Please design the soft working surface of a robot vacuum's main roller. It beats dust and crumbs from hard floors and low rugs into the suction mouth.

It fits on a rigid plastic tube, 24 mm outside and 133 mm long, and must not slip on it. End flanges 28 mm across close both ends. The axis lies 19 mm above the floor, and the housing curves over the roller at a radius of 20.5 mm. Behind and below the roller, the edge of a rubber scraper stands 19.5 mm from the axis.

The roller turns at 1,150 rpm. Its drive gives 0.048 N m, which is 2.5 N at the floor. The housing floats on its own weight, so a surface that grips the floor too hard will pull it down and stall the drive. Contact should be steady, without a thump at each turn. Hair, grit and damp are normal. Quantity: 100,000 a year.

Stiff ribs would grip the floor and drag the floating housing down. So the surface gets 14 thin fins, 4 mm tall, which taper from 1.1 mm at the root to 0.7 at the tip and fold before they pull hard. Their tips run at a radius of 19 mm, where they just reach the floor and keep 1.5 mm from the housing and 0.5 mm from the scraper. They are moulded smaller than that. Silicone keeps its volume, so on the tube roots and tips stand 0.3 mm further out than in the mould. Tips moulded at 19 mm would press that far into the floor, and keep only 1.2 mm from the housing and 0.2 mm from the scraper. So roots and tips are both moulded 0.3 mm further in, at radii of 14.7 and 18.7 mm.

Straight fins would strike the floor one at a time along their full length. These twist by 75 degrees from end to end. With 25.7 degrees between fins, nearly three touch the floor somewhere at any moment, and the torque stays even.

Silicone stays supple and wipes clean. The bore is 23.3 mm, so the sleeve is stretched over the 24 mm tube and grips without glue. It is pressed round a mandrel between four mould segments; the fins are soft enough to strip from them in spite of the twist.

The model, in build123d:

```python
"""Roller sleeve. Its axis, which lies level in the robot, is z here, and the origin is at the middle of its length."""

import math
from functools import cache
from build123d import *

ROLLER_R = 19  # at the tips, on the tube
ROLLER_HALF = 66.5
CORE_D = 24
FINS = 14
FIN_ROOT = 14.7  # as moulded
STRETCH = 0.3  # the tube carries roots and tips this much further out
FIN_TWIST = 75
FIN_T = (1.1, 0.7)  # at root and tip: the fins fold before they can drag the float down


def polar(r, angle, about=(0, 0)):
    return about[0] + r * math.cos(math.radians(angle)), about[1] + r * math.sin(math.radians(angle))


@cache
def make_roller_sleeve():
    root, tip, edges = FIN_ROOT, ROLLER_R - STRETCH, []
    foot, head = math.degrees(FIN_T[0] / 2 / root), math.degrees(FIN_T[1] / 2 / tip)
    for k in range(FINS):
        def at(r, angle):
            return polar(r, k * 360 / FINS + angle)
        edges += [Edge.make_line(at(root, -foot), at(tip, -head)), Edge.make_line(at(tip, -head), at(tip, head)),
                  Edge.make_line(at(tip, head), at(root, foot)), Edge.make_three_point_arc(at(root, foot), at(root, 180 / FINS), at(root, 360 / FINS - foot))]
    with BuildPart() as sleeve:
        sections = [Face(Wire(edges)).moved(Location((0, 0, ROLLER_HALF * k / 3), (0, 0, -FIN_TWIST * k / 6))) for k in range(-3, 4)]
        loft(sections)
        Cylinder(CORE_D / 2 - 0.35, 2 * ROLLER_HALF, mode=Mode.SUBTRACT)  # stretched over the core
    return sleeve.part


result = make_roller_sleeve()
```
